This conductor takes one phase, at most 100 A at 400 V, from a drawer's sprung contact to a motor cable, and is held by a nylon moulding cast round it above the blade, from its end in the drawer bay to 82 mm along. Measured from its end in the drawer bay, the contact grips a level blade 5 mm thick at 14 mm, coming from the front with its jaws 7.7 mm open and reaching 22 mm over the blade's edge, and an M8 cable lug up to 22 mm wide is bolted at 123 mm to an upright face that looks forward. The phases lie one above the other every 40 mm with at least 8 mm of air between them, drawers are plugged and pulled with the bus live, and 45 pieces in each of 200 switchboards make 9,000 a year.

The contact wants a level blade and the lug an upright face, so the section is an angle, 30 x 30 x 5 mm. At 9,000 a year it pays to have it drawn in copper; each stub is then only sawn to 136 mm, drilled and tinned.

Current doesn't set the size: 100 A / 268 mm² = 0.4 A/mm². The contact does. Its tips reach 22 mm over the blade, and the upright leg begins at 25 mm, so 3 mm stay free. In height, 30 mm leaves 10 mm of air to the next phase.

The blade's front edge is bevelled over 5 mm to a nose of 2.4 mm, which enters the 7.7 mm jaws with 2.6 mm to spare on each side.

An 8.4 mm hole takes the lug's bolt. Through the 4 mm hole the nylon flows and locks the stub against a pull along its length.

CAD program (FreeCAD, mm):

```python
"""Outgoing stub. One hole keys it in its holder, the other takes an M8 cable lug.
x runs from the cubicle's left side, so the end in the drawer bay lies at x = 512; y runs to the rear, and z up from the middle of the blade's thickness."""

import FreeCAD as App
import Part
from FreeCAD import Vector

STUB_XS, STUB_YS, STUB_TOP, STUB_KEY, STUB_HOLE, LUG_AT = (512, 648), (355, 385), 27.5, 4, 8.4, (635, 13.5)  # z from a pole's middle
STUB_KEY_AT = (570, 17)
BAR_T = 5
BAR_NOSE = (1.3, 5)  # the bevels on which the drawers' contacts open


def stub_section(z=0):
    """(y, z) of the drawn angle: the contact grips its level leg, and the cable lug lies on the upright one."""
    (front, back), half, (bevel, nose) = STUB_YS, BAR_T / 2, BAR_NOSE
    points = [(front, bevel - half), (front + nose, -half), (back, -half), (back, STUB_TOP), (back - BAR_T, STUB_TOP), (back - BAR_T, half), (front + nose, half), (front, half - bevel)]
    return [(y, z + high) for y, high in points]


drilled = True

start, end = STUB_XS
points = [Vector(start, y, z) for y, z in stub_section()]
stub = Part.Face(Part.makePolygon(points + points[:1])).extrude(Vector(end - start, 0, 0))
if drilled:
    front, back = STUB_YS
    for d, (x, z) in ((STUB_KEY, STUB_KEY_AT), (STUB_HOLE, LUG_AT)):
        stub = stub.cut(Part.makeCylinder(d / 2, back - front, Vector(x, front, z), Vector(0, 1, 0)))

result = stub
Part.show(result)
```
